- Closes the motor room on the side of a robot's forearm; taken off for service.
- Datum: the forearm's machined seat, at its front end on the centre line. The seat is flat, with an opening 302 mm long and 124 mm wide that starts 14 mm behind the datum.
- Six M4 threads in the seat: 24, 158 and 292 mm back, 67.5 mm to each side.
- A gasket lies between, 0.8 mm thick when squeezed.
- The wrist's flank ahead stands 14 mm above the seat, at 7° to it, so that the seat falls away rearward. The cover should carry on that flank.
- Inside, motors rise up to 2 mm above the seat, with loose leads behind them.
- Dust, splashes, knocks and quick swings; no working load.
- 3,000 a year, in the arm's yellow.

At 3,000 a year a mould pays, and colour in the plastic saves painting. PC-ABS is tough enough for knocks.

The shape is a wedge-shaped tub. Its flat top follows the wrist's flank, so it is about 14 mm high in front and 51 mm at the rear, which leaves room for the motors' leads. The wall is 2.5 to 2.8 mm thick, but in the sloping rear end it grows from 2.2 mm at the rim to 3.2 mm near the top. It has 1.25 mm fillets in the inside corners and broad 12 mm rounds outside. The sides lean in toward the top, so it leaves the mould freely, parted and gated at the rim.

Each screw sits in a notch 10 mm wide, open to the side. The wall follows the notch round, and a 3 mm foot under the head presses straight on the gasket. Short M4 screws therefore do at the deep end too, and no tall posts are needed inside. The rim is closed all round, so the gasket has no gap.

CAD program (CadQuery, mm):

```python
"""Forearm cover."""

import math
import cadquery as cq

DRAFT = 2
SQUEEZED, GASKET_T = 0.8, 1  # O-rings and gaskets are fitted at this share of their thickness
GASKET_GAP = SQUEEZED * GASKET_T
SIDE_S = 151
BRIDGE_X = 670
SIDE_R = 12
COVER_S, COVER_SLANT = 137, 7  # the cover's seat is one plane, which rises toward the wrist: its level at its front end, out from the forearm's axis, and its angle
COVER_RIM = [(-334, -72.5, 22), (-111, -75, 300), (-0.5, -72, 0), (-0.5, 72, 0), (-111, 75, 300), (-334, 72.5, 22)]  # along the seat, from its front end
COVER_CROWN = [(362, -70.5, 22), (557, -74, 300), (BRIDGE_X - 2.6, -71.4, 0), (BRIDGE_X - 2.6, 71.4, 0), (557, 74, 300), (362, 70.5, 22)]
COVER_WALL = 2.5
COVER_FILLET = COVER_WALL / 2  # in its inside corners
COVER_BOLTS = [(x, y) for x in (-292, -158, -24) for y in (-67.5, 67.5)]
BOLT_SEAT = GASKET_GAP + 3
BOLT_HOLE = 4.5  # M4 clearance


def outline(workplane, corners, inset=0.0):
    """A closed wire through convex, counterclockwise corners (x, y, radius), moved inward by inset."""
    points, bends = [cq.Vector(x, y) for x, y, _ in corners], []
    for k, (point, corner) in enumerate(zip(points, corners)):
        a = (point - points[k - 1]).normalized()
        b = (points[(k + 1) % len(points)] - point).normalized()
        turn = a.getAngle(b)
        inward = (b - a).normalized()
        tip = point + inward * (inset / math.cos(turn / 2))
        radius = corner[2] - inset if corner[2] else 0
        run = radius * math.tan(turn / 2)
        bends.append((tip - a * run, tip + inward * (radius / math.cos(turn / 2) - radius), tip + b * run, radius))
    wire = workplane.moveTo(bends[-1][2].x, bends[-1][2].y)
    for start, middle, end, radius in bends:
        wire = wire.lineTo(start.x, start.y)
        if radius:
            wire = wire.threePointArc(middle, end)
    return wire.close().val()


def level(z):
    return cq.Workplane("XY", origin=(0, 0, z))


def notch(x, y, wall):
    """The room for a screw's head, which widens upward by the draft."""
    y0, y1 = sorted((y - math.copysign(5, y), 1.4 * y))
    corners = [(x - 5, y0, 4.9), (x + 5, y0, 4.9), (x + 5, y1, 4.9), (x - 5, y1, 4.9)]
    z0, z1 = BOLT_SEAT - 2 * wall, 60
    spread = (z1 - z0) * math.tan(math.radians(DRAFT))
    return cq.Solid.makeLoft([outline(level(z0), corners, -wall), outline(level(z1), corners, -wall - spread)], True)


def cover_body(wall=0.0):
    """The forearm cover's outside, or with a wall its inside, on its seat: a tub with a rim all round; each screw sits in a notch."""
    crown = cq.Plane(
        cq.Location((0, 0, 0), (0, 1, 0), COVER_SLANT) * cq.Location((-BRIDGE_X, 0, SIDE_S - wall - COVER_S))
    )
    tub = cq.Solid.makeLoft(
        [outline(level(GASKET_GAP), COVER_RIM, wall), outline(cq.Workplane(crown), COVER_CROWN, wall)], True
    )
    body = cq.Workplane(obj=tub).faces(">Z").edges("not >X").fillet(SIDE_R - wall)
    for x, y in COVER_BOLTS:
        body = body.cut(cq.Workplane(obj=notch(x, y, wall)))
    return body


def is_crease(edge, solid):
    """Whether two faces meet at an angle along the edge."""
    middle = edge.positionAt(0.5)
    normals = [face.normalAt(middle) for face in edge.ancestors(solid, "Face").Faces()]
    return math.degrees(normals[0].getAngle(normals[-1])) > 8


room = cover_body(COVER_WALL)
room_solid = room.val()
room = (
    room.edges()
    .filter(lambda e: e.positionAt(0.5).z > GASKET_GAP + 0.01 and is_crease(e, room_solid))
    .fillet(COVER_FILLET)
)

holes = cq.Workplane("XY").pushPoints(COVER_BOLTS).circle(BOLT_HOLE / 2).extrude(BOLT_SEAT)

result = cover_body().cut(room).cut(holes)
```
